Grippers are bolted to this piece, which turns with the last axis of a palletizing robot, 300 of them a year. From the reducer's output face it is centred in a 60 mm recess 3 mm deep, held by sixteen M4 on a 77 mm circle and clocked by a 4 mm pin on that circle; it leaves through a fixed cover, whose inner floor lies 9 mm away and whose hole is 57 mm wide, and offers at 42 mm a face to ISO 9409-1-40-4-M6 with a 50 mm register. It carries 137 N m of torque and 193 N m of tilting moment, and a 6 mm gauge pin must enter it sideways at 16 mm to set the axis to zero.

The cover leaves 9 mm for the bolted plate and its screw heads. The rim under the heads is therefore 4 mm thick; with 4 mm heads that makes 8 mm and leaves 1 mm free. So thin a rim, and threads that see many gripper changes, call for steel. C45 is turned from bar and blackened.

The tilting moment pulls the most loaded M4 with about 4 x 193 / (16 x 0.077) = 630 N, little for a screw of class 12.9.

The neck is 55 mm across, 1 mm clear of the cover all round. The tool face has the standard's 50 mm register, 25 mm recess, four M6 threads and 6 mm pin hole. The gauge hole is reamed 7.5 mm deep into the neck, above the gripper, so zeroing can be done with the gripper on. A shallow groove runs round the neck.

CAD program (build123d, mm):

```python
"""Tool flange, drawn from the reducer's output face at z = 0 with its tool face up; on the robot it hangs the other way up.
WRIST_FACE_Z, WRIST_GAUGE_Z and the groove's level are heights on the robot, from the wrist's pivot axis."""

import math
from typing import NamedTuple
from build123d import *

WRIST_DROP = 125
LEAD = 0.5  # lead-in at seats
WRIST_FACE_Z = -83
FLANGE_D, FLANGE_PLATE, FLANGE_PILOT, FLANGE_RIM, FLANGE_DOWEL = 55, 8, (60, 2.5), 4, (4, 12)  # plate and pilot
TOOL_CIRCLE, TOOL_RECESS, TOOL_PIN, TOOL_REGISTER = 40, 25, 6, (50, 6)  # tool face to ISO 9409-1-40-4-M6, with its 50 h8 register
NECK_GROOVE = (-112.5, 3, 52)  # level, width, diameter
WRIST_GAUGE, WRIST_GAUGE_Z = 6, -99  # at zero the pin passes sideways through the cover's lug into the flange's neck, above the gripper; its tip is relieved up and down
SLIP = 0.04


class Reducer(NamedTuple):
    flange: float
    body: float
    output: float
    nose: float
    flange_front: float
    flange_back: float
    length: float
    case_circle: float
    case_screw: int
    case_count: int
    out_circle: float
    out_screw: int
    out_count: int
    way: float
    face_ring: float
    sump: float
    seal: tuple
    ratio: float


WRIST_REDUCER = Reducer(110, 90, 85, 4, 4, 26, 34, 102, 4, 12, 77, 4, 16, 0, 0, 0, (4, 6), 81)  # strain wave, hat type, size 25
METRIC = {3: (0.5, 3.4, 5.5, 2.5), 4: (0.7, 4.5, 7, 3), 5: (0.8, 5.5, 8.5, 4), 6: (1, 6.6, 10, 5), 8: (1.25, 9, 13, 6), 10: (1.5, 11, 16, 8), 12: (1.75, 13.5, 18, 10)}
DRILL_POINT, REAM_SHORT = 140, 0.5  # a reamer stops short of the drill's cone


def polar(radius, angle, about=(0, 0)):
    return about[0] + radius * math.cos(math.radians(angle)), about[1] + radius * math.sin(math.radians(angle))


def circle_of(diameter, count, start=0.0, about=(0, 0)):
    return [polar(diameter / 2, start + 360 * k / count, about) for k in range(count)]


def screws_of(diameter, count, turn=0.0, about=(0, 0)):
    """A reducer's ring of screws; its dowel stands between two of them, at the angle "turn"."""
    return circle_of(diameter, count, turn + 180 / count, about)


WAYS = {"+X": Vector(1, 0, 0), "-X": Vector(-1, 0, 0), "+Y": Vector(0, 1, 0), "-Y": Vector(0, -1, 0), "+Z": Vector(0, 0, 1), "-Z": Vector(0, 0, -1)}


def spun(points):
    """A section (radius, z) turned about Z."""
    return Solid.revolve(Face(Wire.make_polygon([(r, 0, z) for r, z in points])), 360, Axis.Z)


def section(outside, inside=(), chamfer=LEAD):
    """A turned section from steps (diameter, z from, z to) listed upward; every outer corner is chamfered."""
    points = [(d / 2, z) for d, low, high in outside for z in (low, high)]
    points += [(d / 2, z) for d, low, high in (inside or [(0, outside[0][1], outside[-1][2])])[::-1] for z in (high, low)]
    broken = []
    for before, corner, after in zip(points[-1:] + points[:-1], points, points[1:] + points[:1]):
        back, on = Vector(*before) - Vector(*corner), Vector(*after) - Vector(*corner)
        if corner[0] and on.cross(back).Z > 0 and min(back.length, on.length) > 2 * chamfer:
            broken += [tuple(Vector(*corner) + way.normalized() * chamfer)[:2] for way in (back, on)]
        else:
            broken.append(corner)
    return broken


def place(way, at, level):
    """A point given by its two other coordinates, in the order X, Y, Z, and its level on the way's axis."""
    point = list(at)
    point.insert("XYZ".index(way[1]), level)
    return Vector(*point)


def facing(way, at, level):
    return Plane(place(way, at, level), x_dir=(0, 1, 0) if way[1] == "X" else (1, 0, 0), z_dir=WAYS[way])


class Holes(NamedTuple):
    """Holes from the face at "level"; with "thread" they are tapped so deep, "sunk" is a counterbore (d, depth), "cone" a countersink, "fine" a fine pitch."""
    name: str
    way: str
    points: list
    level: float
    d: float
    depth: float
    thread: float = 0
    sunk: tuple = ()
    reamed: bool = False
    cone: float = 0
    fine: float = 0
    angle: float = DRILL_POINT

    @property
    def pitch(self):
        return self.fine or METRIC[self.d][0]

    @property
    def drill(self):
        if self.reamed:
            return round(self.d) - (0.5 if self.d > 13 else 0.2)
        return round(self.d - self.pitch + 0.01, 1) if self.thread else self.d

    @property
    def point(self):
        return self.drill / 2 / math.tan(math.radians(self.angle / 2))

    def tools(self):
        r, core = self.d / 2, self.drill / 2
        wall = [(self.sunk[0] / 2, 0), (self.sunk[0] / 2, -self.sunk[1]), (r, -self.sunk[1])] if self.sunk else [(r, 0)]
        wide = self.depth - REAM_SHORT if self.reamed else self.thread
        wall += [(r, -wide), (core, -wide)] if wide else []
        if self.cone:
            wall = [(self.cone / 2, 0), (self.cone / 2, 0), (r, r - self.cone / 2)]
        hole = spun([(0, 0.8), (wall[0][0], 0.8), *wall[1:], (core, -self.depth), (0, -self.depth - self.point)])
        return [facing(self.way, at, self.level) * hole for at in self.points]


class Channel(NamedTuple):
    """A groove round a turned piece, as wide as its blade; "over" is the diameter in which it is cut."""
    name: str
    way: str
    level: float
    width: float
    d: float
    over: float

    def tools(self):
        low, high = self.level - self.width / 2, self.level + self.width / 2
        return [spun([(self.d / 2, low), (self.over / 2 + 1, low), (self.over / 2 + 1, high), (self.d / 2, high)])]


def tapped(name, way, points, level, d, thread):
    return Holes(name, way, points, level, d, thread + math.ceil(2 * METRIC[d][0]), thread)


def cleared(name, way, points, level, d, depth, sunk=0):
    return Holes(name, way, points, level, METRIC[d][1], depth, sunk=(math.ceil(METRIC[d][2] + 0.5), sunk) if sunk else ())


def machine(features):
    for feature in features:
        add(feature.tools(), mode=Mode.SUBTRACT)


def tool_flange_section():
    face, (pilot, deep), (register, long) = WRIST_DROP + WRIST_FACE_Z, FLANGE_PILOT, TOOL_REGISTER
    return section([(pilot - SLIP, -deep, 0), (WRIST_REDUCER.output, 0, FLANGE_RIM), (WRIST_REDUCER.out_circle - 9, FLANGE_RIM, FLANGE_PLATE), (FLANGE_D, FLANGE_PLATE, face - long), (register - SLIP / 2, face - long, face)],
                   [(0, -deep, face - 6), (TOOL_RECESS, face - 6, face)])


def tool_flange_holes():
    drive, face = WRIST_REDUCER, WRIST_DROP + WRIST_FACE_Z
    return [tapped("tool screws", "+Z", circle_of(TOOL_CIRCLE, 4, 45), face, 6, 12),
            Holes("tool pin", "+Z", [(TOOL_CIRCLE / 2, 0)], face, TOOL_PIN, 8, reamed=True),
            cleared("screws", "+Z", screws_of(drive.out_circle, drive.out_count), FLANGE_RIM, drive.out_screw, FLANGE_RIM + 0.5),
            Holes("dowel", "+Z", [(drive.out_circle / 2, 0)], FLANGE_RIM, FLANGE_DOWEL[0], FLANGE_RIM + 1, reamed=True),
            Holes("gauge hole", "+X", [(0, WRIST_FACE_Z - WRIST_GAUGE_Z)], FLANGE_D / 2, WRIST_GAUGE, 8, reamed=True)]


def tool_flange_groove():
    level, width, d = NECK_GROOVE
    return [Channel("groove round the neck", "+Z", WRIST_FACE_Z - level, width, d, FLANGE_D)]


points = tool_flange_section()
holes = tool_flange_groove() + tool_flange_holes()

with BuildPart() as piece:
    with BuildSketch(Plane.XZ):
        Polygon(*points, align=None)
    revolve(axis=Axis.Z)
    machine(holes)

result = piece.part
```
